When a tap changer switches, two springs throw a flat slide through 60 mm, and the slide swings a forked lever by 60°. This part links the two. Heights count from the slide's upper face.

- Slide: hardened steel plate, 10 mm thick, with a 16 mm hole. One of the springs works close below it; nothing may stick out underneath.
- Fork: from 2 to 22 mm high, with a slot 16.2 mm wide. At each end of the throw, the slot stands 30° from square to the slide's path.
- A fixed plate lies 24 mm above the slide.
- Force along the slide: up to 865 N, applied suddenly, in both directions.
- The part must not work its way out, as nobody can see it in service.
- Oil with switching soot, up to 105 °C.
- Quantity: 300 a year.

Sudden load and sliding in dirty oil call for a hard surface on a tough core, so the pin is turned from 16MnCr5, case hardened and ground.

Its foot is 16.03 mm for a press fit in the 16 mm hole, and ends 0.5 mm short of the slide's underside. Above the slide comes a collar, 22 mm across and 1.5 mm thick. It keeps the pin from dropping through, and it lies 0.5 mm under the fork, which is too narrow in the slot to let it pass. Even a loose pin therefore stays in place.

The upper part is 16 mm and ends at 21 mm, inside the fork. An undercut on each side of the collar lets the grinding wheel run out.

At the start of the throw the fork pushes with 865 / cos 30° = 1,000 N, about 12 mm above the lower undercut. There the pin is 14.8 mm thick and sees 32 x 1,000 x 12.2 / (π x 14.8³) = 38 MPa.

The model, in FreeCAD:

```python
"""Lever pin."""

import FreeCAD as App
import Part
from FreeCAD import Vector

PRESS = 0.03
PIN_D = 16
UNDERCUT_R = 0.6
HUB_L = 20
PAWL_T = 10
LEVER_COLLAR_D = 22
LEVER_COLLAR_T = 1.5


def line(*points):
    """Straight edges through points (r, z)."""
    return Part.makePolygon([Vector(r, 0, z) for r, z in points]).Edges


def undercut(d, z):
    """A half-round groove in a shaft of diameter d, centred at z."""
    r = d / 2
    return Part.Arc(
        Vector(r, 0, z - UNDERCUT_R),
        Vector(r - UNDERCUT_R, 0, z),
        Vector(r, 0, z + UNDERCUT_R),
    ).toShape()


LEVER_UNDERCUTS = ((PIN_D + PRESS, -UNDERCUT_R), (PIN_D, LEVER_COLLAR_T + UNDERCUT_R))


def make_lever_pin():
    # swings the switch fork, under which its collar is captive
    lead = 0.5
    bottom, top = 0.5 - PAWL_T, HUB_L + 1
    press_r, pin_r, collar_r = (PIN_D + PRESS) / 2, PIN_D / 2, LEVER_COLLAR_D / 2
    lower, upper = LEVER_UNDERCUTS

    edges = [
        *line((0, bottom), (press_r - lead, bottom), (press_r, bottom + lead), (press_r, -2 * UNDERCUT_R)),
        undercut(*lower),
        *line((press_r, 0), (collar_r, 0), (collar_r, LEVER_COLLAR_T), (pin_r, LEVER_COLLAR_T)),
        undercut(*upper),
        *line(
            (pin_r, LEVER_COLLAR_T + 2 * UNDERCUT_R),
            (pin_r, top - lead),
            (pin_r - lead, top),
            (0, top),
            (0, bottom),
        ),
    ]
    profile = Part.Face(Part.Wire(edges))
    return profile.revolve(Vector(0, 0, 0), Vector(0, 0, 1), 360)


result = make_lever_pin()
Part.show(result)
```
